A slewing ring in a vehicle's drive wheel is filled with its balls through a radial hole in the inner ring, and this part closes that hole. Measured from the ring's axis, the 16 mm hole runs from the bore at 62 mm to the outside at 89.25 mm. The 12 mm balls roll across its mouth with their centres at 90 mm, on the hole's own axis. A 5 mm pin, parallel to the ring's axis, crosses the hole at 73 mm and holds the part.

Loaded balls must pass without touching it. Grease must not leak into the bore, where cables run, and nothing may stand out there. It has to come out again for service. We need 400 a year.

The plug only fills a gap, so it must never carry a ball. It is turned from 42CrMo4 bar to 15.9 mm, which slides in the 16 mm hole, and is 26.25 mm long, so its outer end stays 1 mm back from the ring's outside. A ball mill cuts a groove of 12.7 mm across that end. The groove's floor lies 83.65 mm from the ring's axis and the ball reaches in to 84, which leaves 0.35 mm.

The 5 mm cross hole is 11 mm from the inner end. Between it and the bore, a groove 13 mm across its floor takes an O-ring of 2 mm cord. The cord has 1.5 mm of room, a squeeze of a quarter, and keeps the grease in if it goes in whole. As the ring is drawn, it may not: the hole's mouth at the bore is sharp, and the cord stands out 0.5 mm past it all round, so the edge can cut it. The ring's designer is therefore asked for a smooth 1 mm chamfer on that mouth before the ring is made. It opens the hole to 18 mm for the O-ring's 17, and ends 3 mm before the plug's groove, so the cord still seals on the plain wall.

Two M3 threads in the inner face take a handle that draws the plug. They stand in line with the cross hole, so the handle also shows which way to turn the plug for its pin.

The model, in build123d:

```python
"""Loading plug. Along z from the inner ring's bore; its hollow end lies a little back from the raceway"""

from math import cos, radians, sin, tan
from build123d import *

LEAD = 0.5  # lead-in chamfer
PITCH = {3: 0.5, 4: 0.7, 5: 0.8, 6: 1, 8: 1.25, 10: 1.5, 12: 1.75}
TAP_DRILL = {3: 2.5, 4: 3.3, 5: 4.2, 6: 5, 8: 6.8, 10: 8.5, 12: 10.2}
DRILL_POINT = 118
INNER_BORE_R = 62
BALL_R = 90
RACE_GAP = 0.75
PLUG_D = 16
PLUG_PLAY = 0.1
PLUG_PIN_D = 5
PLUG_PIN_R = 73
PLUG_RACE_D = 12.7
PLUG_GROOVE_R, PLUG_GROOVE_Z = 6.5, 4  # for an O-ring 13 x 2
PULL_M, PULL_R, PULL_DEPTH = 3, 3.5, 4.5  # threads that draw the plug
CORD_GROOVE = 2.65


def polar(radius, angle):
    return radius * cos(radians(angle)), radius * sin(radians(angle))


def around(radius, angles, z=0, down=True):
    """Places on a circle, facing up; or facing down, for what enters from below."""
    return [Location((*polar(radius, a), z), (0 if down else 180, 0, 0)) for a in angles]


def section(*corners):
    """Half section of a round piece. A corner is (r, z), (r, z, chamfer) or (r, z, 0, radius)."""
    with BuildSketch(Plane.XZ) as sketch:
        with BuildLine():
            Polyline(*[c[:2] for c in corners], close=True)
        make_face()
        for c in (c for c in corners if len(c) > 2):
            vertex = sketch.vertices().sort_by_distance((*c[:2], 0))[0]
            chamfer(vertex, c[2]) if c[2] else fillet(vertex, c[3])
    return sketch.sketch


def band(r0, r1, z0, z1):
    return section((r0, z0), (r1, z0), (r1, z1), (r0, z1))


def turned(profile):
    with BuildPart() as part:
        revolve(profile, Axis.Z)
    return part.part


def cut(tool, places):
    with Locations(*places):
        add(tool, mode=Mode.SUBTRACT)


def point_length(d):
    return d / 2 / tan(radians(DRILL_POINT / 2))


def bored(d, depth):
    return turned(band(0, d / 2, -depth, 0))


def tap_drill_depth(m, depth):
    return depth + 2.5 * PITCH[m]


def tapped(m, depth):
    r, deep = TAP_DRILL[m] / 2, tap_drill_depth(m, depth)
    return turned(section((0, 0), (m / 2, 0), (m / 2, -depth), (r, -depth), (r, -deep), (0, -deep - point_length(2 * r))))


PLUG_L = BALL_R - RACE_GAP - INNER_BORE_R - 1


def loading_plug_section():
    r = (PLUG_D - PLUG_PLAY) / 2
    return section((0, 0), (r, 0, LEAD), (r, PLUG_L, LEAD), (0, PLUG_L))


with BuildPart() as part:
    revolve(loading_plug_section(), Axis.Z)
    revolve(band(PLUG_GROOVE_R, PLUG_D / 2, PLUG_GROOVE_Z, PLUG_GROOVE_Z + CORD_GROOVE), Axis.Z, mode=Mode.SUBTRACT)
    with Locations(Location((0, 0, -INNER_BORE_R), (90, 0, 0))):
        Torus(BALL_R, PLUG_RACE_D / 2, mode=Mode.SUBTRACT)
    cut(bored(PLUG_PIN_D, PLUG_D), [Location((0, PLUG_D / 2, PLUG_PIN_R - INNER_BORE_R), (-90, 0, 0))])
    # In line with the pin, for a handle that clocks the plug and draws it
    cut(tapped(PULL_M, PULL_DEPTH), around(PULL_R, [90, 270], down=False))

result = part.part
```
